At the rear of a drone's belly a pack 51 mm wide and 23 mm high sticks out 19.5 mm past the seam. This piece closes over it, presses on it through two 14 x 18 mm foam pads at x ±17.5, 3 mm thick when squeezed, and comes off by hand without tools, yet never by accident. Heights are measured from the belly's rim: its floor lies 25.5 mm below, and the chassis above steps up 2.5 mm from 24 mm behind the seam. The belly offers two notches at x 26.8 to 29.5 mm each side, 8.5 mm long and 4.1 mm deep, and two forward-facing ledges outside x ±34.6, 7.4 mm ahead of the seam. Two 3.5 mm battery leads leave rearward at x ±3.6, 12 mm down, and cooling air must escape here. Yearly need: 3,000, for outdoor hire use.

One moulding in PC-ABS makes cap, lugs and springs, with no loose pieces to lose in a field. The shell is 2 mm thick.

Two lugs enter the belly's notches and carry the cap. On each side a latch arm 2.2 mm thick and 7 mm high runs forward to a barb that overlaps its ledge by 0.8 mm. The barb's face is square and in line with the arm, so a pull can't bend it free; both latches must be squeezed.

The thumb presses about 16 mm from the root, and the barb moves 1.6 mm. That strains the root by 3 x 2.2 x 1.6 / (16 x 66.5) = 1%. A stop inside each arm ends the travel there.

Two 1.5 mm walls, each with a buttress, back the foam pads. Five floor slots of 1.8 x 12 mm give 108 mm² for air. The leads leave by a 12 mm slot that is open at the top, so they needn't be threaded.

The model, in build123d:

```python
"""Battery door. A cap over the pack's end, which comes off only while both latches are squeezed. With it off, the pack stands 20 out of the belly.

The belly's rim lies at z = -8.5 and the seam at y = 66; the drone's rear is toward +y.
"""

import functools
import math
from build123d import *

RIB = 1.5
DRAFT = 1
SHUT_OFF = 3  # lean of the edges on which a mould's halves shut
CORNER = 1
RIB_ROOT = 0.5
SLOPE = math.tan(math.radians(DRAFT))
HALF_WIDTH = 44
KEEL = -8.5
BELLY_Z = -34
SHELL = 2
TAIL_STEP = 90
DOOR_Y = 66
DOOR_SEAM = 0.3
DOOR_HALF = 29.5
DOOR_TAPER = 96
DOOR_END = (25, 102)
DOOR_LUG = (8, 4)
LATCH_X, LATCH_THICK, LATCH_HIGH, LATCH_ROOT, LATCH_TRAVEL = 35, 2.2, 7, 86, 1.6  # a side-release latch on each side of the door: 5 N to free it, 1% strain at its stop
KEEPER_Y, BARB = 58.6, 0.8  # the barb's square face lies in line with its arm, so that a pull cannot bend it free
BATTERY_SIZE = (51, 143, 23)
BATTERY_Y = 14
BAY_ROOF = -6
BAY_RAIL = -20
FOAM_FITTED = 3
REAR_FOAM = 14
REAR_FOAM_X = 17.5
BAY_FRONT, BAY_BACK = (BATTERY_Y + way * (BATTERY_SIZE[1] / 2 + FOAM_FITTED) for way in (-1, 1))


def tan(angle):
    return math.tan(math.radians(angle))


def outline(points, radius=0, mirrored=False):
    """A closed polygon; mirrored: the points are its right half."""
    points = list(points) + [(-x, y) for x, y in reversed(points) if mirrored and x]
    if sum(a[0] * b[1] - a[1] * b[0] for a, b in zip(points, points[1:] + points[:1])) < 0:
        points.reverse()
    with BuildSketch() as sketch:
        Polygon(*points, align=None)
        if radius:
            fillet(sketch.vertices(), radius)
    return sketch.sketch


def stack(sections, mode=Mode.ADD):
    """Straight flanks from each placed section to the next."""
    loft([section.face() for section in sections], ruled=True, mode=mode)


def drafted(sketch, start, end, draft=DRAFT, mode=Mode.ADD, plane=Plane.XY):
    """The sketch at height start, narrowing by the draft toward end; a negative draft widens it."""
    way = plane.z_dir * math.copysign(1, end - start)
    extrude((plane.offset(start) * sketch).faces(), abs(end - start), dir=way, taper=draft, mode=mode)


def block(x0, x1, y0, y1, start, end, draft=DRAFT, mode=Mode.ADD, plane=Plane.XY):
    """A rectangular rib or pocket, of that size at start."""
    less = abs(end - start) * tan(draft)
    wide, long = abs(x1 - x0), abs(y1 - y0)
    upright = plane.location * Pos((x0 + x1) / 2, (y0 + y1) / 2, start) * Rot(math.copysign(90, end - start), 0, 0)
    with Locations(upright):
        Wedge(wide, abs(end - start), long, less, less, wide - less, long - less, align=(Align.CENTER, Align.MIN, Align.CENTER), mode=mode)


def sharp_edges(shape, longer=0):
    """The shape's outside corners. Those of a room are the inside corners of the moulding round it."""
    sides = {}
    for face in shape.faces():
        for edge in face.edges():
            sides.setdefault(edge, []).append(face.normal_at(edge @ 0.5))
    return ShapeList(edge for edge, (a, *b) in sides.items() if b and edge.length > longer and a.get_angle(b[0]) > 30 and a.cross(b[0]).dot(edge % 0.5) > 0)


CHINE, BILGE = KEEL - 1, BELLY_Z + 2.5  # where the belly's slanted sides begin and end


def door_rings(wall):
    """Half width and height of the battery's tunnel."""
    return [(DOOR_HALF - 2.2 - 0.2 * wall, BELLY_Z + wall), (DOOR_HALF - 0.5 - wall, BILGE + 0.6 * wall), (DOOR_HALF - 0.05 - wall, CHINE + wall / 4), (DOOR_HALF - wall, KEEL + bool(wall))]


@functools.cache
def door_form(wall=0.0):
    sections = []
    for half, z in door_rings(wall)[: 1 if wall else 2] + [(DOOR_HALF - wall, BAY_ROOF + bool(wall))]:
        less = (BAY_ROOF - z) * SLOPE
        sections.append(Pos(0, 0, z) * outline([(half, DOOR_Y + DOOR_SEAM - bool(wall) + (KEEL - z) * tan(SHUT_OFF)), (half, DOOR_TAPER - wall / 3), (half + DOOR_END[0] - DOOR_HALF + 0.4 * wall, DOOR_END[1] - wall - less)], mirrored=True))
    with BuildPart() as form:
        stack(sections)
    return form.part


LATCH_NECK = LATCH_X - BARB / 2 - 0.15 - 1.8  # inner face of a latch where it passes its keeper
DOOR_VENTS, VENT_LONG, LEAD_SLOT = (-8, -4, 0, 4, 8), 12, (6, -24)  # slots in the floor behind the pack; half width and foot of the leads' slot


@functools.cache
def door_rim():
    """The step under the chassis's floor."""
    with BuildPart() as step:
        block(-HALF_WIDTH, HALF_WIDTH, DOOR_Y - 30, TAIL_STEP + 0.3, KEEL - 0.05, BAY_ROOF + 1, -3)
    return step.part


def lead_slot(mode):
    block(-LEAD_SLOT[0], LEAD_SLOT[0], DOOR_END[1] - SHELL - 1, DOOR_END[1] + 1, LEAD_SLOT[1], BAY_ROOF + 1, -SHUT_OFF, mode)


def door_latch():
    """Plan of a latch: its root on the door's side, the arm with its thumb pad, the crank, and the barb with its lead-in."""
    inner, outer, neck = LATCH_X - LATCH_THICK / 2, LATCH_X + LATCH_THICK / 2, LATCH_X - BARB / 2 - 0.15
    pad, crank, catch = DOOR_Y + 1, DOOR_Y - 1.5, KEEPER_Y - 0.1
    return [(DOOR_HALF - 1, LATCH_ROOT + 3), (outer - 1.5, LATCH_ROOT + 3), (outer, LATCH_ROOT + 1.5), (outer, pad + 7), (outer + 0.7, pad + 6), (outer + 0.7, pad), (neck, crank - 0.5), (neck, catch),
            (LATCH_X + BARB / 2, catch), (LATCH_X + BARB / 2, catch - 0.8), (neck - 0.7, catch - 3.6), (LATCH_NECK, catch - 3.6), (LATCH_NECK, crank + 0.5), (inner, pad), (inner, LATCH_ROOT - 1), (inner - 1, LATCH_ROOT), (DOOR_HALF - 1, LATCH_ROOT)]


out, inner, top = Mode.SUBTRACT, REAR_FOAM_X - REAR_FOAM / 2, KEEL - 0.05
closed = lambda edge: edge.center().Y > DOOR_Y + 2 and edge.center().Z < BAY_ROOF
with BuildPart() as room:
    add(door_form(SHELL))
    fillet(sharp_edges(room.part).filter_by(closed), CORNER)
    for way in (-1, 1):  # walls behind the foam pads, each with its buttress
        block(way * inner, way * DOOR_HALF, BAY_BACK, BAY_BACK + 1.5, KEEL - 1, BELLY_Z, -0.5, out)
        block(way * (inner + 2), way * (inner + 3.2), BAY_BACK + 1, DOOR_END[1], BAY_RAIL, BELLY_Z, -0.5, out)
    fillet(sharp_edges(room.part).filter_by(closed), RIB_ROOT)
with BuildPart() as door:
    add(door_form())
    add([room.part, door_rim()], mode=out)
    for way in (-1, 1):
        block(way * (DOOR_HALF - SHELL + 0.1), way * (DOOR_HALF - 0.1), DOOR_Y - DOOR_LUG[0], DOOR_Y + 2, top, KEEL - DOOR_LUG[1])
        drafted(outline([(way * x, y) for x, y in door_latch()]), top, KEEL - LATCH_HIGH, 0.5)
        block(way * (DOOR_HALF - 1), way * (LATCH_X - LATCH_THICK / 2 - LATCH_TRAVEL / 2), DOOR_Y + 3, DOOR_Y + 3 + RIB, top, KEEL - LATCH_HIGH, 0.5)  # stops the latch before it is overbent
    for x in DOOR_VENTS:  # air from the nose's vents passes over the pack, down behind it, and leaves here and round the leads
        block(x - 0.9, x + 0.9, BAY_BACK - 1.5, BAY_BACK - 1.5 + VENT_LONG, BELLY_Z - 0.5, BELLY_Z + SHELL + 0.5, -DRAFT, out)
    lead_slot(out)

result = door.part
```
